Closes a side brush's gear case, carries the motor and steadies the gears. Datum: brush axis at x 0, case rim at z 0, z up.

- Case outline: 13.2 mm radius round x 0 and x 40.5.
- At x 0 the brush's wheel ends at z −7.2. It has a bore of 3.05 mm, narrowing slightly, 9 mm deep, and needs its upper bearing there. Tooth force: up to 16 N.
- Fixed 2 mm pins at x 13.5 and x 27 end at z 0.6. Their gears end at z −3.8 and −0.4.
- The motor stands above at x 40.5, shaft down: 6.5 mm boss, M2.5 threads at y ±8.5. Its pinion, 3.5 mm wide, starts 1.85 mm from the motor's face and must cover a wheel that lies from z −0.4 to −3.4.
- Chassis posts with 2.05 mm pilots at (20, ±16.6) and (57.1, 0).
- 120,000 a year; used on both sides of the robot.

The pinion decides the plate's thickness. To cover the whole wheel, the motor's face must stand 1.45 to 1.95 mm above the rim, so the plate is 1.6 mm.

The lid is also a bearing, which is why it is moulded in acetal. At x 0 a post comes down to 0.15 mm above the brush's wheel and ends in a 2.7 mm spigot that runs in the wheel's bore with about 0.14 mm of play all round. If the spigot took the whole 16 N at 1.9 mm from its root, the stress would be about 14 MPa there, and about 16 MPa where the cored post meets the plate, 8.95 mm from the force. Acetal yields at about 60 MPa. The post is cored from above to keep its wall near 1.2 mm.

A second post and a low pad hold the tops of the two pins, and stop 0.15 mm above their gears. Three lugs take the screws into the chassis posts. The shape is symmetrical about its long axis, so one mould serves both sides.

The model, in build123d:

```python
"""Side gear lid. The case rim lies at z 32.4 here, not at z 0."""

import math
from build123d import *

THIN = 1.6  # of the gear cases
DRAFT = 0.6  # degrees
FINE = 0.5
PINION = 12
BRUSH_WHEEL = 42
BRUSH_STEP = FINE * (PINION + BRUSH_WHEEL) / 2
SIDE_RIM_Z = 32.4
SIDE_R = 13.2
SIDE_EARS = [(20, 16.6), (20, -16.6), (3 * BRUSH_STEP + 16.6, 0)]
MOTOR_SCREWS_Y = 8.5
PIN_D = 2


def polar(r, angle, at=(0, 0)):
    return at[0] + r * math.cos(math.radians(angle)), at[1] + r * math.sin(math.radians(angle))


def disc(x, y, d):
    return lambda grow=0.0: Wire.make_circle(d / 2 + grow, Plane((x, y, 0)))


def discs(places, d):
    return [disc(x, y, d) for x, y in places]


def hull(*circles):
    """The outline round circles (x, y, radius) that are listed anticlockwise."""

    def wire(grow=0.0):
        around = list(zip(circles, circles[1:] + circles[:1]))
        normals = [math.degrees(math.atan2(b[1] - a[1], b[0] - a[0]) - math.acos((a[2] - b[2]) / math.dist(a[:2], b[:2]))) for a, b in around]
        edges = []
        for k, (a, b) in enumerate(around):
            start, sweep = normals[k - 1], (normals[k] - normals[k - 1]) % 360
            edges.append(Edge.make_three_point_arc(*(polar(a[2] + grow, start + sweep * f, a) for f in (0, 0.5, 1))))
            edges.append(Edge.make_line(polar(a[2] + grow, normals[k], a), polar(b[2] + grow, normals[k], b)))
        return Wire(edges)

    return wire


def tapered(outline, z0, z1, grow=0.0, draft=DRAFT):
    """An outline drawn from z0 to z1; it narrows on the way by its draft."""
    first = outline(grow).moved(Pos(0, 0, z0))
    if not draft:
        return Solid.extrude(Face(first), (0, 0, z1 - z0))
    body = Solid.make_loft([first, outline(grow - abs(z1 - z0) * math.tan(math.radians(draft))).moved(Pos(0, 0, z1))], ruled=True)
    straight = [face for face in body.faces().filter_by(GeomType.BSPLINE) if not face.edges().filter_by(GeomType.CIRCLE)]
    planes = [Face(Wire.make_polygon([edge @ 0 for edge in face.outer_wire().order_edges()])) for face in straight]  # the loft's straight sides, as true planes
    return Solid(Shell([face for face in body.faces() if face not in straight] + planes)) if straight else body


def pad(outlines, z0, z1, grow=0.0, draft=DRAFT, on=(Location(),), twin=False, mode=Mode.ADD):
    """Extrudes outlines on the part that is being built; on: the planes that they lie on; twin: on the left side too."""
    solids = [tapered(o, z0, z1, grow, draft).moved(p) for o in (outlines if isinstance(outlines, list) else [outlines]) for p in on]
    add(solids + [s.mirror(Plane.YZ) for s in solids if twin], mode=mode)


def pocket(outlines, z0, z1, grow=0.0, draft=DRAFT, **where):
    pad(outlines, z0, z1, grow, draft, mode=Mode.SUBTRACT, **where)


def bosses(places, d, root, tip, **where):
    """Round posts that measure d at their tips."""
    pad(discs(places, d), root, tip, grow=abs(tip - root) * math.tan(math.radians(DRAFT)), **where)


def motor_holes(y=MOTOR_SCREWS_Y, boss=6.6, x=0):
    """The face of a can motor: its boss and two M2.5 screws."""
    return [disc(x, 0, boss), disc(x, y, 2.8), disc(x, -y, 2.8)]


SIDE_CASE = hull((0, 0, SIDE_R), (3 * BRUSH_STEP, 0, SIDE_R))
SIDE_LUGS = [hull((x, y, 3), (min(x, 3 * BRUSH_STEP + 13.6), y * 0.82, 3)) for x, y in SIDE_EARS]

top = SIDE_RIM_Z + THIN
with BuildPart() as lid:
    pad([SIDE_CASE, *SIDE_LUGS], SIDE_RIM_Z, top, draft=0)
    bosses([(0, 0)], 4.4, SIDE_RIM_Z, 25.35)
    bosses([(0, 0)], 2.7, 25.35, 21.5)
    bosses([(BRUSH_STEP, 0)], 4.4, SIDE_RIM_Z, 28.75)
    pad(disc(2 * BRUSH_STEP, 0, 4.4), SIDE_RIM_Z, 32.15, draft=0)
    pocket(disc(0, 0, 2.2), top, 27)
    pocket(disc(BRUSH_STEP, 0, PIN_D + 0.1), 28.75, 33.05)
    pocket(disc(2 * BRUSH_STEP, 0, PIN_D + 0.02), 32, 33.05, draft=0)
    pocket(discs(SIDE_EARS, 2.9) + motor_holes(x=3 * BRUSH_STEP), SIDE_RIM_Z, top, draft=0)

result = lid.part
```
